The stand of an outdoor circuit breaker has two towers on a frame of steel angle that lies on a flat plinth. This part ties the front of that frame to the back, under the two inner legs of a tower.

- Two long floor angles, 56 x 56 x 6 mm, lie parallel. Their upright sides are 825 mm apart over the outer faces, and their flat sides point inward on the plinth.
- The part spans between them and is fixed to both.
- Each leg is a 63 x 63 x 6 mm angle whose foot stands 56 mm above the plinth. One of its sides runs inward along this part for 63 mm from the frame's outer face, and needs a seat 6 mm wide.
- Each leg presses down with up to 3 kN, from the breaker's weight and the pull of the line conductors.
- Rain and frost, -30 to +40 °C.
- 600 a year.

The legs need a seat at exactly 56 mm, and the frame needs a tie between its long sides. A piece of S235 angle does both: it is sawn to length, welded in, and painted with the whole stand.

The angle is 50 x 50 x 6 mm. It lies on the flat sides of the long rails, 6 mm above the plinth, so its upper edge comes at 6 + 50 = 56 mm. That is level with the long rails, and each leg stands on both.

Between the upright sides there are 825 - 2 x 6 = 813 mm, which is its length. The ends meet flat faces, so they are cut square. But a rolled angle of 56 x 56 x 6 mm has a root radius of about 6 mm between its sides. A sharp lower edge rides up on it by as much as 6 mm, and the legs' seat with it. So the lower edge of each end has a bevel of 8 x 8 mm over its whole width. Each end then still rests on 42 x 50 mm of the rail below, which gives room for welds.

A leg covers 63 - 6 = 57 mm of the edge: 3000 N / (57 x 6 mm²) = 9 MPa. The plinth carries the rails under both ends, so the load doesn't bend the span. It needs no holes.

CAD program (build123d, mm):

```python
"""Inner floor rail, along x, with its middle at x = 0. Its underside is z = 0, 6 above the plinth."""

from math import dist
from build123d import *

CLEAR = {3: 3.4, 4: 4.5, 5: 5.5, 6: 6.6, 8: 9, 10: 11, 12: 13.5, 16: 17, 20: 22}
STAND_D = 825
TIE_ANGLE = 50
ANGLE_T = 6
EARTH_Z = 36
END_BEVEL = 8  # clears the root radius of the long rails
BACK = (0, 1, 0)
STANDING = (Align.CENTER, Align.CENTER, Align.MIN)
CENTRE = [(0, 0)]


def boss(d, z0, z1, at=CENTRE, mode=Mode.ADD):
    with Locations(*[(x, y, z0) for x, y in at]):
        Cylinder(d / 2, z1 - z0, align=STANDING, mode=mode)


def bore(d, z0, z1, at=CENTRE):
    boss(d, z0, z1, at, Mode.SUBTRACT)


def drill(d, depth, way, *starts, mode=Mode.SUBTRACT):
    with Locations(*[Plane(origin=start, z_dir=way).location for start in starts]):
        Cylinder(d / 2, depth, align=STANDING, mode=mode)


def outline(points, plane=Plane.XY):
    """A closed outline; a third number rounds that corner."""
    with BuildSketch(plane) as sketch:
        Polygon(*[point[:2] for point in points], align=None)
        for radius in sorted({point[2] for point in points if len(point) > 2}):
            spots = [point[:2] for point in points if point[2:] == (radius,)]
            fillet([v for v in sketch.vertices() if any(dist((v.X, v.Y), spot) < 1e-4 for spot in spots)], radius)
    return sketch.sketch


size = TIE_ANGLE
length = STAND_D - 2 * ANGLE_T
mitred = False
flat_holes = ()
hole = 0
earth = False

with BuildPart() as bar:
    section = [(0, 0), (size, 0), (size, ANGLE_T), (ANGLE_T, ANGLE_T), (ANGLE_T, size), (0, size)]
    extrude(outline(section, Plane.YZ), length / 2, both=True)
    if mitred:
        extrude(outline([(-length / 2, 0), (length / 2, 0), (length / 2 - size, size), (size - length / 2, size)]), size, mode=Mode.INTERSECT)
    if flat_holes:
        bore(hole, 0, ANGLE_T, flat_holes)
    if earth:
        drill(CLEAR[12], ANGLE_T, BACK, (0, 0, EARTH_Z))
    for side in (-1, 1):
        end = side * length / 2
        extrude(outline([(end, 0), (end - side * END_BEVEL, 0), (end, END_BEVEL)], Plane.XZ), size, both=True, mode=Mode.SUBTRACT)

result = bar.part
```
